- Anchors the upright rail of a lever clamp in a welding table. It drops in, turns and lifts out by hand.
- Heights are from the table top.
- Table: holes of 28 +0.2 mm in 25 mm plate.
- Rail: 28 × 11 mm with R3 corners. Its lower end is a tenon with round ends, 25.03 mm across and 11 mm thick, from -28.5 to +3 mm. It widens to the full 28 mm by +9.5 mm.
- A bought M8 × 20 dog-point screw secures the rail. Its axis is at +6 mm, square to the rail's wide face.
- Load: 5,000 N upward, 133 mm from the rail's middle, in the plane of its wide side.
- Nothing may stand higher than +20 mm, where the clamp's arm comes down.
- Spatter, dust and some oil. 10,000 a year.

The load tries to tilt the foot out of its hole, and I use that to hold it. A 27.9 mm spigot has 0.1 to 0.3 mm of play, so it drops in freely and jams under load. Its contacts are about 24 mm apart, so it needs a friction of 24 / (2 × 133) = 0.09.

The moment is 5,000 × 0.133 = 665 N m, hence 42CrMo4. The foot is turned from bar, then milled, broached, tapped and blackened. The mortise runs right through, so a broach can pass. Its round ends follow the tenon and leave a wall of about 1.4 mm there, with about 8 mm of steel beside the middle of each wide face.

A pocket 28 mm long and 9 mm deep takes the rail's full width at the top. The 40 mm collar sets the depth and gives the M8 thread over 13 mm of length. A groove under the collar, 1.3 mm wide, leaves a corner radius of only 0.5 mm, which a lightly chamfered hole clears.

The model, in build123d:

```python
"""Foot. z = 0 is the spigot's lower end; the table top is at z = 28.5."""

from build123d import *

SPIGOT_D, SPIGOT_L, SPIGOT_LEAD = 27.9, 28.5, 1.5
COLLAR_D, COLLAR_H, EDGE_BREAK = 40, 12, 0.5
RELIEF_D, RELIEF_W, RELIEF_R = 27.6, 1.3, 0.5
FOOT_H = SPIGOT_L + COLLAR_H
MORTISE_D, MORTISE_W, MORTISE_R = 25, 11.2, 0.5  # a slot with round ends, so that the spigot stays solid beside the rail
POCKET_DEPTH, POCKET_R = 9, 3.1  # its ends fit the rail's edges without play
SCREW_D = 8
SCREW_Z, SCREW_SINK_D = SPIGOT_L + COLLAR_H / 2, 9.5
RAIL_W = 28


def mortise():
    with BuildSketch() as slot:
        Circle(MORTISE_D / 2)
        Rectangle(COLLAR_D, MORTISE_W, mode=Mode.INTERSECT)
        fillet(slot.vertices().filter_by(lambda v: abs(v.Y) > 1), MORTISE_R)
    return slot.face()


with BuildPart() as foot:
    with BuildSketch(Plane.XZ):
        Polygon((0, 0), (SPIGOT_D / 2 - EDGE_BREAK, 0), (SPIGOT_D / 2, SPIGOT_LEAD), (SPIGOT_D / 2, SPIGOT_L - RELIEF_R),
                (COLLAR_D / 2, SPIGOT_L - RELIEF_R), (COLLAR_D / 2, FOOT_H), (0, FOOT_H), align=None)
        with Locations((RELIEF_D / 2, SPIGOT_L)):
            RectangleRounded(COLLAR_D, RELIEF_W, RELIEF_R, align=(Align.MIN, Align.MAX), mode=Mode.SUBTRACT)
    revolve()
    chamfer(foot.edges().filter_by(GeomType.CIRCLE).group_by(SortBy.RADIUS)[-1], EDGE_BREAK)
    # Pocket for the rail, and mortise for its tenon
    with BuildSketch(Plane.XY.offset(FOOT_H)):
        RectangleRounded(RAIL_W, MORTISE_W, POCKET_R)
    extrude(amount=-POCKET_DEPTH, mode=Mode.SUBTRACT)
    extrude(mortise(), FOOT_H, mode=Mode.SUBTRACT)
    with Locations(Plane.XZ.offset(COLLAR_D / 2)), Locations((0, SCREW_Z)):
        CounterSinkHole(SCREW_D / 2, SCREW_SINK_D / 2, COLLAR_D / 2, 90)

result = foot.part
```
